Where a robot's cables come down over the side of its turning column, three hose holders need a common seat; one per robot, 400 a year. The column offers a pad of 96 × 30 mm with two M8 threads at (±30, 0) mm from its centre, x forward and y down. The large holder, for a 54 mm conduit that rises forward at 40°, sits at (−78, −34) and has two M6 bolts 68 mm apart, across the conduit. Two small holders for level cable bundles sit at (10, 52) and (10, 100), each with M6 bolts 28 mm apart, one above the other. The plate carries the lines' weight and their jerks as the column swings at 105°/s.

All three holders face the same way, so a flat plate will do, with no bend. Laser-cut S235 is cheap here, and powder coating protects it.

The outline simply joins the seats to the pad. One arm reaches back and up under the large holder and is cut at its slant; a straight strip runs down under the two small ones. A full rectangle round the same points would be 170 × 212 mm and mostly idle.

At 6 mm the plate is stiff enough to stand out from a pad only 30 mm high, and thick enough for the holders to be bolted through it with lock nuts behind. Nuts hold against shaking, and a stripped thread never costs a plate.

Six 6.6 mm holes take the holders' bolts and two 9 mm holes the column's screws. Corners are rounded by 8 to 20 mm so that no cable chafes on them.

The part in OpenSCAD (millimetres):

```openscad
// Cable plate.

$fn = 96;

CLEAR_6 = 6.6;
CLEAR_8 = 9;
eps = 0.1;

// System holders for corrugated conduit.
screw = 6;
NW48_bore = 54;
NW10_bore = 14;

CABLE_PAD_SCREWS = pair(30);

// Cable seats: x, y, turn
supply = [-78, -34, -40];
robot = [10, 52, 0];
motors = [10, 100, 0];

// A flat piece cut from sheet, with its underside on z = 0.
t = 6;
outer_r = 8;
inner_r = 20;
outline = [
    [-12, 128], [32, 128], [46, -16], [-40, -30],
    [-94, -84], [-124, -58], [-62, 16], [-12, 50]
];

function pair(x = 0, y = 0) = [[x, y], [-x, -y]];

module holes(points, d) {
    for (p = points)
        translate([p[0], p[1], -eps])
            cylinder(d = d, h = t + 2 * eps);
}

module holder_holes(seat, bore) {
    translate([seat[0], seat[1], 0])
        rotate([0, 0, seat[2]])
            holes(pair(0, bore / 2 + screw + 1), CLEAR_6);
}

module plate_outline() {
    offset(r = outer_r) offset(delta = -outer_r)
        offset(r = -inner_r) offset(delta = inner_r)
            polygon(outline);
}

difference() {
    linear_extrude(height = t)
        plate_outline();

    holes(CABLE_PAD_SCREWS, CLEAR_8);
    holder_holes(supply, NW48_bore);
    holder_holes(robot, NW10_bore);
    holder_holes(motors, NW10_bore);
}
```
